A pipe crawler's camera lift is driven by a worm in a housing, and this piece joins the gearmotor to that housing while closing the bore in which a stack of disc springs holds the worm. On the worm's axis, the housing's face has a 28 mm bore with the springs' end shim (20.1 to 27.9 mm across) flush in it and M3 threads 15 mm to each side and 12.5 mm up and down; the motor is 32 mm across, with a 21 mm pilot and four M3 holes on a 26 mm circle, at the top, bottom and sides. The springs press with 650 N, or 3.7 kN when a knock flattens them, the motor turns with about 2 N m, the chassis walls are 34 mm to each side, and 60 are needed a year in dry air.

The spring force governs, not the motor's torque. Flattened springs load each of the four housing screws with 920 N. The weakest section runs upright through the bore and the motor screws above and below it. On each side of it two housing screws hold at 15 mm, and half the shim, at about 12.2 mm radius, presses at 2 × 12.2 / π = 7.8 mm, so the lever is 7.2 mm. Bore and screw holes leave 42 − 21 − 2 × 3.4 = 14.2 mm of width, which sees 2 × 920 × 7.2 / (14.2 × 5² / 6) = 224 MPa, and the countersinks raise that to some 240 MPa. This is the least yield of aluminium 6061-T6, for which the plate is drawn, so a hard knock could bend it. It must be milled from 7075-T6 instead, which yields at over 400 MPa; its shape can stay.

I mill it as a 42 mm square. The 21 mm bore takes the motor's pilot and still leaves a rim for the shim to bear on. The motor screws enter from the housing side and are countersunk, so that they lie flush under the shim. The motor is therefore fitted to the plate first. The housing screws then go in from the motor's side, where their 5.5 mm heads just clear its case.

The part in CadQuery (millimetres):

```python
"""Lift motor plate."""

import cadquery as cq

CLEARANCE = {1.6: 1.8, 2: 2.4, 2.5: 2.9, 3: 3.4, 4: 4.5, 5: 5.5, 6: 6.6, 8: 9}  # ISO 273 medium
SINK = 2.24  # ISO 10642 head, in thread diameters
MOTOR_PCD, MOTOR_PILOT = 26, 21  # face of a 32 mm planetary gearhead
LIFT_PLATE_T, LIFT_PLATE_SCREWS = 5, [(x, z) for x in (-15, 15) for z in (-12.5, 12.5)]

result = (
    cq.Workplane("XY")
    .rect(42, 42)
    .extrude(LIFT_PLATE_T)
    .edges("|Z")
    .fillet(4)
    .faces(">Z")
    .workplane(origin=(0, 0, LIFT_PLATE_T))
    .hole(MOTOR_PILOT)
    .polarArray(MOTOR_PCD / 2, 0, 360, 4)
    .cskHole(CLEARANCE[3], SINK * 3, 90)
    .pushPoints(LIFT_PLATE_SCREWS)
    .hole(CLEARANCE[3])
)
```
